A thin aluminium fuselage tube, 138.8 mm in bore with a 0.6 mm wall, needs a ring that keeps it round and guides what runs through it. Measured from the tube's axis, looking forward with left and up positive, three 5 mm square stringers pass at a radius of 61.5 mm, at the top and 120° to each side; a 4 mm fuel pipe passes 56 mm left and 20 mm down; and bundles of leads, up to six of 3 mm, pass 36 mm to each side and 44 mm down. A weld bead stands inward 15° to the left of the bottom. The ring sits up to 900 mm inside the tube, where no hand reaches, though small holes may be drilled through the wall. Eighty are needed a year.

The ring must slide in blind, hold fast all round and carry odd-shaped guides, so I print it in PA12, which forms bosses and eyes in one piece without a mould.

- **Rim:** 12 mm wide and 138.4 mm across, which leaves 0.2 mm clearance all round. A print of this size can be out by 0.3%, or 0.4 mm across, which takes up all of that, so each ring is tried in the tube's end and its rim sanded until it slides freely. Both edges are chamfered, and a flat passes the weld bead.
- **Fixing:** a groove 5 mm wide and 1.8 mm deep runs round the rim. Sealant injected through the wall fills it, and the 3.5 mm land on each side keeps the sealant in, except at the weld flat, where the gap grows to 1 mm over a width of 21 mm. Non-sag sealant is injected there first and left to stiffen before the rest of the groove is filled through further holes.
- **Stiffness:** a 2 mm web reaches inward to a 118 mm bore and leaves the middle open.
- **Guides:** stringer holes are 5.4 mm square and the pipe hole is 4.4 mm, both in bosses as wide as the rim. Two 16 mm eyes hold the leads off the wall.

The part in build123d (millimetres):

```python
"""Ring frame."""

from collections import defaultdict, namedtuple
from functools import cache
from math import cos, radians, sin
from build123d import *

TUBE_R = 70
TUBE_T = 0.6
BORE_R = TUBE_R - TUBE_T
FRAME_R = BORE_R - 0.2
SEAM_ANGLE, SEAM_FLAT = 165, 0.8  # the weld lies low on the left, and each frame has a flat for its bead
RING_BORE = 118
SEALED_T, SEALED_BORE, SEALED_WEB = 12, 132, 2  # the rim's width and bore, and the web's thickness
SEAL_W, SEAL_DEPTH = 5, 1.8  # the groove round each rim
STRINGER_W, STRINGER_R, STRINGER_ANGLES, STRINGER_PLAY = 5, 61.5, (-120, 0, 120), 0.4
LOOM_Y, LOOM_Z = 36, -44  # loom on the right, aerial leads on the left
PIPE_D = 4
PIPE_WAY = (56, -20)
DOWN = (Align.CENTER, Align.CENTER, Align.MAX)
SECTION = Plane((0, 0, 0), x_dir=(-1, 0, 0), z_dir=(0, 1, 0))  # slab's default plane; this part always names its own
LEAD_IN = 0.5
PITCH = {3: 0.5, 4: 0.7, 5: 0.8, 6: 1, 8: 1.25}
Bore = namedtuple("Bore", "at d depth thread", defaults=[0])  # it goes down the z of its place; thread: the tapped length


def facing(point, way):
    """A place whose z points along way."""
    return Location(Plane(point, z_dir=way))


def polar(r, angle):
    return r * sin(radians(angle)), r * cos(radians(angle))


def drill(bores):
    """Takes holes out of the part in hand; under a blind thread the tapping drill runs on."""
    sizes = defaultdict(list)
    for bore in bores:
        sizes[bore[1:]].append(bore.at)
    for (d, depth, thread), places in sizes.items():
        with Locations(*places):
            Cylinder(d / 2, thread or depth, align=DOWN, mode=Mode.SUBTRACT)
            if 0 < thread < depth:
                Cylinder((d - PITCH[d]) / 2, depth, align=DOWN, mode=Mode.SUBTRACT)


def slab(profile, thickness, plane=SECTION):
    """A piece of one section, about its middle."""
    with BuildPart() as piece:
        with BuildSketch(plane):
            add(profile)
        extrude(amount=thickness / 2, both=True, dir=plane.z_dir)
    return piece.part


def seam_relief():
    """What a frame loses, so that the weld's bead passes."""
    with BuildSketch() as relief:
        with Locations(Location(polar(FRAME_R - SEAM_FLAT, SEAM_ANGLE), -SEAM_ANGLE)):
            Rectangle(30, 4, align=(Align.CENTER, Align.MIN))
    return relief.sketch


def frame_blank(start, end):
    """What slides along the tube: a disc with a lead-in on both edges and the flat for the weld."""
    with BuildPart() as blank:
        with BuildSketch():
            Polygon((start, 0), (end, 0), (end, FRAME_R - LEAD_IN), (end - LEAD_IN, FRAME_R), (start + LEAD_IN, FRAME_R), (start, FRAME_R - LEAD_IN), align=None)
        revolve(axis=Axis.X)
        with BuildSketch(Plane.YZ.offset(start)):
            add(seam_relief())
        extrude(amount=end - start, dir=(1, 0, 0), mode=Mode.SUBTRACT)
    return blank.part


def hoop(inner, outer, width):
    """A plain ring about the tube's axis."""
    with BuildSketch() as section:
        Circle(outer)
        Circle(inner, mode=Mode.SUBTRACT)
    return slab(section.sketch, width, Plane.YZ)


def grooved_rim():
    """Its two lands keep the injected sealant in the groove, except at the flat for the weld, which is filled first."""
    with BuildPart() as rim:
        add(frame_blank(-SEALED_T / 2, SEALED_T / 2))
        Cylinder(SEALED_BORE / 2, SEALED_T, rotation=(0, 90, 0), mode=Mode.SUBTRACT)
        add(hoop(FRAME_R - SEAL_DEPTH, TUBE_R, SEAL_W), mode=Mode.SUBTRACT)
    return rim.part


STRINGER_PLACES = [Location(polar(STRINGER_R, a), -a) for a in STRINGER_ANGLES]
PIPE_HOLE = PIPE_D + 0.4


def frame_bosses():
    """For the stringers and the fuel pipe, as wide as the rim."""
    with BuildSketch() as bosses:
        with Locations(*STRINGER_PLACES):
            Rectangle(STRINGER_W + 4, STRINGER_W + 5)
        with Locations(PIPE_WAY):
            Circle(PIPE_D)
    return slab(bosses.sketch, SEALED_T, Plane.YZ)


def stringer_holes():
    with BuildSketch() as holes:
        with Locations(*STRINGER_PLACES):
            Rectangle(STRINGER_W + STRINGER_PLAY, STRINGER_W + STRINGER_PLAY)
    return slab(holes.sketch, SEALED_T, Plane.YZ)


@cache
def make_ring_frame():
    """Keeps the thin tube round; its eyes guide the loom and the aerial leads, and the fuel pipe slides in its boss."""
    with BuildPart() as frame:
        add(grooved_rim())
        add(hoop(RING_BORE / 2, SEALED_BORE / 2 + 0.5, SEALED_WEB))
        add(frame_bosses())
        with Locations(*[facing((0, side * LOOM_Y, LOOM_Z), (1, 0, 0)) for side in (-1, 1)]):
            Cylinder(10, SEALED_T / 2)
            Cylinder(8, SEALED_T, mode=Mode.SUBTRACT)
        add(stringer_holes(), mode=Mode.SUBTRACT)
        drill([Bore(facing((SEALED_T / 2, *PIPE_WAY), (1, 0, 0)), PIPE_HOLE, SEALED_T)])
    return frame.part


result = make_ring_frame()
```
